An upright panel inside a chest carries the left-hand slides of three drawers. Datum: its lower front corner, on the face toward the drawers.

- It stands on the bottom board (cam bolts 80 and 381 mm back, dowels 48 and 413) and meets the top board 774 mm up (dowels 48 and 413).
- The stile in front has cam bolts 70 and 486 mm up and a dowel at 454.
- The back panel lies 461 mm back, with screws 160, 420 and 680 mm up.
- Slides, 35 mm high, are centred 135, 355 and 575 mm up, with 4 x 15 screws 37, 229 and 421 mm back.
- Behind it, a side board has 15 mm cams to be turned by screwdriver through this panel, at (back, up) 34, 285; 34, 650; 34, 732; 80, 740; 381, 740.
- Worst load on one slide, with a child on the open drawer: 134 N at 367 mm and 78 N at 120 mm ahead of the datum.
- 2,000 a year.

The slide's front screw decides whether board will do. The two loads turn about it with 66 Nm, which the rear screw, 384 mm away, holds with 172 N. The front one then takes 212 + 172 = 384 N. Over 4 mm of diameter and 12 mm of length that is about 8 MPa on the board, which I accept in MDF, subject to test.

The panel is 774 x 461 x 16 mm, cut and bored on a router and lacquered. The nine slide pilots are 13 mm deep, so they don't break through.

Five 20 mm holes go right through, opposite the side board's cams. They are wider than the 15 mm cams, so a cam can be dropped in as well as turned. All of them lie clear of the slides.

The panel's own four cams open toward the drawers, where the driver has room. Its edges are left square, as it is hidden once the drawers are in.

The model, in CadQuery:

```python
"""Left runner panel.

The origin is the middle of the runner face, 387 mm up and 230.5 mm back from the brief's datum.
Cabinet heights count from the floor and depths from the frame's face; the datum lies at 140 and 22 mm.
"""

import cadquery as cq

WIDTH = 1090
HEIGHT = 930
BOARD, THICK = 16, 22  # carcass and drawers; frame and changing top
FRAME_W = 90  # stiles and rails
RAIL_Z = 87  # underside of the lower rail
SIDE_REAR = 494
BACK_T, BACK_INSET = 3, 8
CAM_ACCESS = 20
DRAWERS = 3
GAP = 3
BOX_H = 150
BOX_LIFT = 20
CAM_HOLE = 15.2
CAM_DEPTH = 12.5
CAM_SETBACK = 34
BOLT_WAY = 8
DOWEL_D = 8
DOWEL_L = 30
DOWEL_IN_FACE = 10
EDGE_ROOM = 0.5
SHORT = (4, 15)
SMALL = (3, 20)
PILOT = 0.7
TIP_ROOM = 1
GRID = 32
CAM_FROM_END = 80
PANEL_CAM_Z, PANEL_DOWEL_Z, SIDE_CAM_Z, RAIL_CAM_Z = (210, 626), 594, (60, 425, 790), 872  # on the front edges
BACK_SCREW_Z = (300, 560, 820)
SLIDE_T = 1.2
SLIDE_HOLE = 4.5
CABINET_RAIL_HOLES = (37, 229, 421)
OPEN_Z, OPEN_TOP = RAIL_Z + FRAME_W, HEIGHT - FRAME_W  # the drawer opening
UNDER_TOP = HEIGHT - BOARD
BACK_Y = SIDE_REAR - BACK_INSET - BACK_T
BOTTOM_Z = RAIL_Z + FRAME_W / 2
ON_BOTTOM = BOTTOM_Z + BOARD / 2
CAM_Y = THICK + CAM_FROM_END, BACK_Y - CAM_FROM_END
DOWEL_Y = CAM_Y[0] - GRID, CAM_Y[1] + GRID
PITCH = (OPEN_TOP - OPEN_Z - GAP) / DRAWERS
BOX_Z = OPEN_Z + GAP + BOX_LIFT + BOX_H / 2
HEAD_PROUD = SHORT[0] - SLIDE_HOLE / 2  # a countersunk head in a plain hole

PANEL_L, PANEL_W = UNDER_TOP - ON_BOTTOM, BACK_Y - THICK

# The panel lies flat: x runs up the cabinet, y towards its front, z = 0 is the runner face.
FACE = cq.Plane.XY()
FOOT = cq.Plane(origin=(-PANEL_L / 2, 0, -BOARD / 2), xDir=(0, 1, 0), normal=(-1, 0, 0))
TOP = cq.Plane(origin=(PANEL_L / 2, 0, -BOARD / 2), xDir=(0, 1, 0), normal=(1, 0, 0))
FRONT = cq.Plane(origin=(0, PANEL_W / 2, -BOARD / 2), xDir=(1, 0, 0), normal=(0, 1, 0))
BACK = cq.Plane(origin=(0, -PANEL_W / 2, -BOARD / 2), xDir=(1, 0, 0), normal=(0, -1, 0))


def up(z):
    """Panel x at a height in the cabinet."""
    return z - (ON_BOTTOM + UNDER_TOP) / 2


def fore(y):
    """Panel y at a depth in the cabinet."""
    return (THICK + BACK_Y) / 2 - y


def bore(plane, spots, d, depth):
    """Drills that go into the panel from one of its faces."""
    return cq.Workplane(plane).pushPoints(spots).circle(d / 2).extrude(-depth)


foot_cams = [(fore(y), 0) for y in CAM_Y]
stile_cams = [(up(z), 0) for z in PANEL_CAM_Z]
end_dowels = [(fore(y), 0) for y in DOWEL_Y]
stile_dowels = [(up(PANEL_DOWEL_Z), 0)]
dowel_depth = DOWEL_L - DOWEL_IN_FACE + EDGE_ROOM

cams = [(up(ON_BOTTOM + CAM_SETBACK), fore(y)) for y in CAM_Y]
cams += [(up(z), fore(THICK + CAM_SETBACK)) for z in PANEL_CAM_Z]

# behind the runner panels
hidden_cams = [(up(UNDER_TOP - CAM_SETBACK), fore(y)) for y in CAM_Y]
hidden_cams += [(up(z), fore(THICK + CAM_SETBACK)) for z in (*SIDE_CAM_Z, RAIL_CAM_Z) if z > ON_BOTTOM]

cabinet_screws = [(up(BOX_Z + k * PITCH), fore(THICK + x)) for k in range(DRAWERS) for x in CABINET_RAIL_HOLES]
back_screws = [(up(z), 0) for z in BACK_SCREW_Z]

panel = (
    cq.Workplane("XY")
    .box(PANEL_L, PANEL_W, BOARD, centered=(True, True, False))
    .translate((0, 0, -BOARD))
    .cut(bore(FOOT, end_dowels, DOWEL_D, dowel_depth))
    .cut(bore(TOP, end_dowels, DOWEL_D, dowel_depth))
    .cut(bore(FRONT, stile_dowels, DOWEL_D, dowel_depth))
    .cut(bore(FOOT, foot_cams, BOLT_WAY, CAM_SETBACK))
    .cut(bore(FRONT, stile_cams, BOLT_WAY, CAM_SETBACK))
    .cut(bore(FACE, cams, CAM_HOLE, CAM_DEPTH))
    .cut(bore(FACE, hidden_cams, CAM_ACCESS, FRAME_W))
    .cut(bore(FACE, cabinet_screws, PILOT * SHORT[0], SHORT[1] + TIP_ROOM - SLIDE_T - HEAD_PROUD))
    .cut(bore(BACK, back_screws, PILOT * SMALL[0], SMALL[1] + TIP_ROOM - BACK_T))
)

result = panel
```
